- Fixed on a boat's deck edge, it receives the arm of a detachable side float.
- Datum: where the plate crosses the boat's outer edge, on the arm's centreline; x outboard.
- Lies in a deck pocket whose flat floor is 53 wide and runs from x = -84 to about -35. Outboard of x = 0 nothing is below it.
- Deck screws: M4 at (-72, ±14) and (-48, ±14).
- The arm, 60 wide and 4 thick, lies on top from x = -18 outward. Two M5 hand screws at (9, ±14) hold it; they must not need a loose nut.
- Load: 100 N up or down on the arm at x = 175.
- Quay knocks, salt water.
- 600 a year.

An upward pull on the float is the hard case. At the outer deck screws it gives 100 x (175 + 48) = 22,300 N mm. There the plate keeps 41 mm of its 50 mm width between the holes. At 4 mm thick that is a modulus of 109 mm³ and 204 MPa, below the 276 MPa yield of 6061-T6. At 3 mm it would be 363 MPa and fail.

The plate is a flat laser-cut blank, 123 x 50 mm, painted. It fills the pocket's floor inboard, so the longest possible base resists prying. It ends 39 mm outside the boat's edge, which supports the arm beyond its screws when the load is downward.

The hand-screw holes are 6.4 mm, for clinch nuts pressed in from below. At x = 9 these nuts hang clear outside the boat's edge. The corners have a 6 mm radius, for hands and ropes.

CAD program (build123d, mm):

```python
"""Arm plate."""

from build123d import *

ARM_THICK = 4
ARM_END_R = 6
PAD_WIDTH = 50
ARM_PLATE = (-84, 39)
ARM_SCREW_PITCH, PAD_SCREWS_X, HAND_SCREW_X = 28, (-72, -48), 9
SIDES = (1, -1)  # of the arm's centreline, along the boat
PAD_HOLES = [(x, side * ARM_SCREW_PITCH / 2) for x in PAD_SCREWS_X for side in SIDES]
HAND_HOLES = [(HAND_SCREW_X, side * ARM_SCREW_PITCH / 2) for side in SIDES]

with BuildPart() as plate:
    with BuildSketch():
        with Locations((sum(ARM_PLATE) / 2, 0)):
            RectangleRounded(ARM_PLATE[1] - ARM_PLATE[0], PAD_WIDTH, ARM_END_R)
    extrude(amount=ARM_THICK)
    with Locations(*PAD_HOLES):
        Hole(4.5 / 2)
    with Locations(*HAND_HOLES):
        Hole(6.4 / 2)  # for open M5 clinch nuts

result = plate.part
```
